Under the cargo deck of a small rover, a 1.5 mm steel sheet spans a bay 385 mm long between the centres of two cross members. This part stiffens the sheet across the middle of the bay. The side rails leave 567 mm clear between them, and the deck with the part on it must drop in from above. Cables run beneath, their tops 30 mm under the sheet. Of the 150 kg spread on the bay, the part takes half, 735 N along its length. It has to join the sheet without a hole, because rain stands on top. Forty are needed yearly.

The room is shallow, so the section has to put metal far from the sheet. I fold a hat from the same 1.5 mm DC01 as the deck: 33 mm wide outside, 21.5 mm deep, with flanges that bring it to 60 mm. About 8 mm remains above the cables.

The flanges have some 11 mm of flat each for spot welds, which need no holes through the deck. Together with 60 mm of the sheet the section has about 1,200 mm³. The load gives 735 x 567 / 8 = 52 N m, so about 43 MPa.

It is 561 mm long, 3 mm short of each rail, so that it drops between them without touching. The sheet carries the load over that last gap. The rib is laser-cut, folded flanges first, and powder coated together with the deck.

The model, in OpenSCAD:

```openscad
// Deck rib.

$fn = 96;

SKIN = 1.5;
BEND_R = 2;
TUBE = 25;
HALF = 310;
DECK_RIB = [30, 20, 15];
RAIL_X = HALF - SKIN - TUBE / 2;
CROSS_L = 2 * RAIL_X - TUBE;

width = DECK_RIB[0];
depth = DECK_RIB[1];
lip = DECK_RIB[2];
margin = 10;

// The space above the folded sheet, with its bends rounded.
module above() {
    offset(r = BEND_R) offset(delta = -BEND_R)
    offset(r = -(BEND_R + SKIN)) offset(delta = BEND_R + SKIN)
    union() {
        translate([-width / 2 - lip - margin, 0])
            square([width + 2 * (lip + margin), margin]);
        translate([-width / 2, -depth])
            square([width, depth + margin / 2]);
    }
}

// The section of the folded sheet: the metal lies under the space above it.
module strip(t) {
    intersection() {
        difference() {
            offset(delta = t) above();
            above();
        }
        // Square ends of the lips
        translate([-width / 2 - lip, -depth - 2 * t])
            square([width + 2 * lip, depth + 2 * t + margin / 2]);
    }
}

rotate([90, 0, 90])
    linear_extrude(height = 2 * (CROSS_L / 2 - 3), center = true)
        strip(SKIN);
```
